Two of these go in each probe, 120 a year. Each ties three folding legs together so that they open equally, running 33 mm along an 8 mm rod.

Datum: the plane of the leg pivots, z toward the rope.

- Legs at −90, 30 and 150°, pivots at radius 21, in pressed bushes (5.5 H7 seats, 0.75 flanges). Each link's fork is 14.7 wide inside. The pins, with 6 mm heads, enter tangentially.
- Springs pull toward −z with up to 48 N each, on M3 × 21 eyes at radius 23, midway between the legs.
- A rubber cushion, 46 across, lies from z −13 to −23, its lobes facing the legs. Its hexagonal opening is 13.5 across flats.
- A guide bush snaps in from below: 11.06 diameter from z −23 to −5.5, then a barb of 11.6 to z −4.2.
- Folded, a 19 mm swivel comes down to z −1.

It works in water and silt, which must not pack in.

Six loads arrive at six angles, so the slider is a six-armed star, 10 mm thick, milled from 7075-T6 bar after its boss and bore are turned. Three lugs, 13 wide, take the links. Three arms, 7.5 wide, take the spring eyes and end at radius 27, where they leave the pins' heads 1.4 mm to slide past.

The swivel dips below the pivot plane, so the top has a well of 28 mm, 9 deep. Its floor lies at z −4, 3 mm clear of the swivel. The well opens into all six valleys, which lets silt wash out.

That leaves little metal in the middle, so a rib under each lug and arm runs down to a 24 mm shoulder. Below it a hexagon, 14 across flats, stretches the cushion by 0.5 mm and keeps its lobes facing the legs. The 11 mm bore grips the guide bush, and a 12 mm recess at its top catches the barb.

The model, in CadQuery:

```python
"""Slider. z = 0 is the star's underside, 5 below the pivot plane that the brief measures from."""

import math
import cadquery as cq

EDGE = 0.5  # chamfer of the guide bush's bore, at its lower mouth
LEAD_IN = 0.3  # chamfer of the bush seats and of the rims of well, boss and shoulder
HUB_D = 58
STAR_T = 10
LUG_W, ARM_W, VALLEY_R, SLIDER_ARM_R = 13, 7.5, 2.2, 27  # the pivot pins pass the arms on their way in
LEG_ANGLES = (-90, 30, 150)
SPRING_ANGLES = tuple(a + 60 for a in LEG_ANGLES)
CROWN_REACH = HUB_D / 2 + 2
PIVOT_R = 21
BUSH_SEAT_D = 5.5  # H7; the bush is oversize
WELL_D, WELL_DEPTH = 28, 9  # it opens into all six valleys, which drain it; its floor stays 3.8 from the swivel when the probe runs in a 90 mm duct, and 3 when fully folded
RIB_D, SHOULDER_D, SHOULDER_L, BOSS_D, BOSS_FLATS = 36, 24, 8, 16, 14  # under the slider: a rib to each lug and arm, a shoulder, and a hexagon for the cushion
CUSHION_T = 10
GUIDE_D = 11
BARB_SEAT_D = 12
BARB_SEAT_DEPTH = 1.6
SPRING_R = 23
BOSS_L = SHOULDER_L + CUSHION_T
WELL_Z = STAR_T - WELL_DEPTH


def polar(radius, angle):
    return radius * math.cos(math.radians(angle)), radius * math.sin(math.radians(angle))


def broken(points):
    """A closed outline of (r, z) or (r, z, chamfer) corners, with the chamfers cut."""
    out = []
    for before, (r, z, *cut), after in zip(points[-1:] + points[:-1], points, points[1:] + points[:1]):
        for other in (before, after) if cut else ():
            share = cut[0] / math.dist((r, z), other[:2])
            out.append((r + (other[0] - r) * share, z + (other[1] - z) * share))
        out += [] if cut else [(r, z)]
    return out


def star(lug_r, arm_r, height):
    """Three lugs for the links, and between them three arms for the springs."""
    body = cq.Workplane("XY")
    for angles, width, radius in ((LEG_ANGLES, LUG_W, lug_r), (SPRING_ANGLES, ARM_W, arm_r)):
        end = math.sqrt(radius**2 - (width / 2) ** 2)
        spoke = (
            cq.Workplane("XY")
            .moveTo(0, -width / 2)
            .lineTo(end, -width / 2)
            .threePointArc((radius, 0), (end, width / 2))
            .lineTo(0, width / 2)
            .close()
            .extrude(height, both=True)
        )
        for angle in angles:
            body = body.union(spoke.rotate((0, 0, 0), (0, 0, 1), angle))
    return (
        body.edges("|Z")
        .filter(lambda e: math.hypot(e.Center().x, e.Center().y) < HUB_D / 4)
        .fillet(VALLEY_R)
    )


def lug_seats(z):
    """Both mouths of each lug's cross hole."""
    planes = []
    for a in LEG_ANGLES:
        for s in (-1, 1):
            x, y = polar(PIVOT_R, a)
            nx, ny = polar(1, a + 90 * s)
            origin = (x + nx * LUG_W / 2, y + ny * LUG_W / 2, z)
            planes.append(cq.Plane(origin=origin, xDir=(0, 0, 1), normal=(nx, ny, 0)))
    return planes


SLIDER_BORE = [(WELL_D / 2, STAR_T, LEAD_IN), (WELL_D / 2, WELL_Z), (BARB_SEAT_D / 2, WELL_Z), (BARB_SEAT_D / 2, WELL_Z - BARB_SEAT_DEPTH), (GUIDE_D / 2, WELL_Z - BARB_SEAT_DEPTH), (GUIDE_D / 2, -BOSS_L, EDGE)]
SLIDER = [(HUB_D / 2, STAR_T), *SLIDER_BORE, (BOSS_D / 2, -BOSS_L, LEAD_IN), (BOSS_D / 2, -SHOULDER_L),
          (SHOULDER_D / 2, -SHOULDER_L, LEAD_IN), (SHOULDER_D / 2, (SHOULDER_D - RIB_D) / 2), (RIB_D / 2, 0), (HUB_D / 2, 0)]

slider = (
    cq.Workplane("XZ")
    .polyline(broken(SLIDER))
    .close()
    .revolve(360, (0, 0, 0), (0, 1, 0))
    .intersect(star(CROWN_REACH, SLIDER_ARM_R, STAR_T + BOSS_L))
)

# A flat of the boss hexagon faces each leg and each spring.
around_boss = (
    cq.Workplane("XY", origin=(0, 0, -BOSS_L))
    .circle(SHOULDER_D / 2)
    .polygon(6, BOSS_FLATS / math.cos(math.pi / 6))
    .extrude(CUSHION_T)
)
spring_holes = (
    cq.Workplane("XY")
    .pushPoints([polar(SPRING_R, a) for a in SPRING_ANGLES])
    .circle(1.5)
    .extrude(STAR_T)
)
slider = slider.cut(around_boss).cut(spring_holes)

for plane in lug_seats(STAR_T / 2):
    slider = (
        slider.copyWorkplane(cq.Workplane(plane))
        .pushPoints([(0, 0)])
        .cskHole(BUSH_SEAT_D, BUSH_SEAT_D + 2 * LEAD_IN, 90, depth=LUG_W / 2 + 1)
    )

result = slider
```
